This part lets a seated person change a stool's height: a hand lifts its outer end, and its inner end presses the column's release pin.

Take the top of that pin, on the column's axis, as datum. The pin needs 80 N and moves 3 mm. Leave 2 mm over it at rest, since the column may seat deeper. The pivot is a 4 mm cross pin, 39 mm to the right and 6.8 mm up, in a fork with an 11.9 mm gap. On the left, a wall from 29 to 32 mm has a slot, cut to suit the lever, whose top stops it at rest. A like wall on the right, just inside the fork, has a slot that leaves 0.8 mm over the lever and 2.4 mm under it at rest.

To the right the lever must leave through an opening in the seat's shell, 26 mm wide, which ends 113 mm out, at 11 mm below the datum. The hand acts on a moulded grip, about 165 mm beyond the pivot and 70 mm below the datum. The grip must not turn on the lever. Normal effort should be under 30 N; a rough pull is 100 N. Yearly need: 20,000.

With arms of 39 and 165 mm the hand needs 80 × 39 / 165 = 19 N, so a plain rocking rod is enough.

The rough pull sets its size: 100 N × 165 mm = 16.5 Nm at the pivot hole. A 9.5 mm rod in S355 sees about 230 MPa there. An 8 mm rod would see about 425 MPa, more than plain S355's yield of 355. The 9.5 mm rod also leaves 1.2 mm a side in the fork.

The inner 90 mm is straight. It starts 38 mm left of the column, so the end reaches through the slotted wall and is stopped there. Outside the fork the rod bends down by 38 degrees, which takes it through the shell's opening, then back by 15 degrees towards the hand. Both bends have a 20 mm radius, about twice the rod's diameter.

The last 22 mm is flattened to 18.7 × 3.8 mm, so that a moulded grip can't turn. The pivot hole is 4.2 mm.

CAD program (CadQuery, mm):

```python
"""Lever. Its end is hammered flat, so that the grip can't turn.

The origin is on the column's axis at the height of the rod's centre, 6.8 mm above the release pin's top; z is up, and the sitter's right is -x.
"""

import math

import cadquery as cq

SHEET = 3.04
HOUSING_W = 58
PIVOT_D = 4
PIVOT_PLAY = 0.2
FORK_L = 14
PIVOT_X = -(HOUSING_W / 2 + SHEET + FORK_L / 2)
ROD_D, ROD_BEND_R, ROD_TIP_X, ROD_FLAT_L = 9.525, 20, 38, 22
ROD_RUNS, ROD_TURNS = (90, 60, 69), (38, -15)  # straights from the inner end, and the bends between them
ROD_FLAT, ROD_FLARE_L = (1.96 * ROD_D, 0.4 * ROD_D), 1.2 * ROD_D


def bent_path(plane, runs, turns, radii):
    """Straights and bends in a plane, from its origin along its x."""
    heading = 0
    path = cq.Workplane(plane).polarLine(runs[0], heading)
    for run, turn, radius in zip(runs[1:], turns, radii):
        chord = 2 * radius * math.sin(math.radians(abs(turn) / 2))
        chord_angle = math.radians(heading + turn / 2)
        heading += turn
        path = path.tangentArcPoint(
            (chord * math.cos(chord_angle), chord * math.sin(chord_angle))
        ).polarLine(run, heading)
    return path


# the round part of the rod ends where the flare begins
round_runs = (*ROD_RUNS[:-1], ROD_RUNS[-1] - ROD_FLAT_L - ROD_FLARE_L)
rod_path = bent_path(
    cq.Plane((ROD_TIP_X, 0, 0), (-1, 0, 0), (0, -1, 0)), round_runs, ROD_TURNS, [ROD_BEND_R] * 2
)
last_run = rod_path.val()
flare_plane = cq.Plane(last_run.endPoint(), (0, -1, 0), last_run.tangentAt(1))

rod = cq.Workplane("YZ", origin=(ROD_TIP_X, 0, 0)).circle(ROD_D / 2).sweep(rod_path)

flare_start = cq.Sketch().rect(ROD_D + 0.1, ROD_D + 0.1).vertices().fillet(ROD_D / 2).reset()
blade = cq.Sketch().rect(*ROD_FLAT).vertices().fillet(0.1).reset()
flare = (
    cq.Workplane(flare_plane)
    .placeSketch(flare_start, blade.moved(cq.Location((0, 0, ROD_FLARE_L))))
    .loft()
)
flat = cq.Workplane(flare_plane).workplane(offset=ROD_FLARE_L).placeSketch(blade).extrude(ROD_FLAT_L)

pivot_hole = (
    cq.Workplane("XZ", origin=(PIVOT_X, 0, 0))
    .circle((PIVOT_D + PIVOT_PLAY) / 2)
    .extrude(ROD_D, both=True)
)

result = rod.union(flare).union(flat).cut(pivot_hole)
```
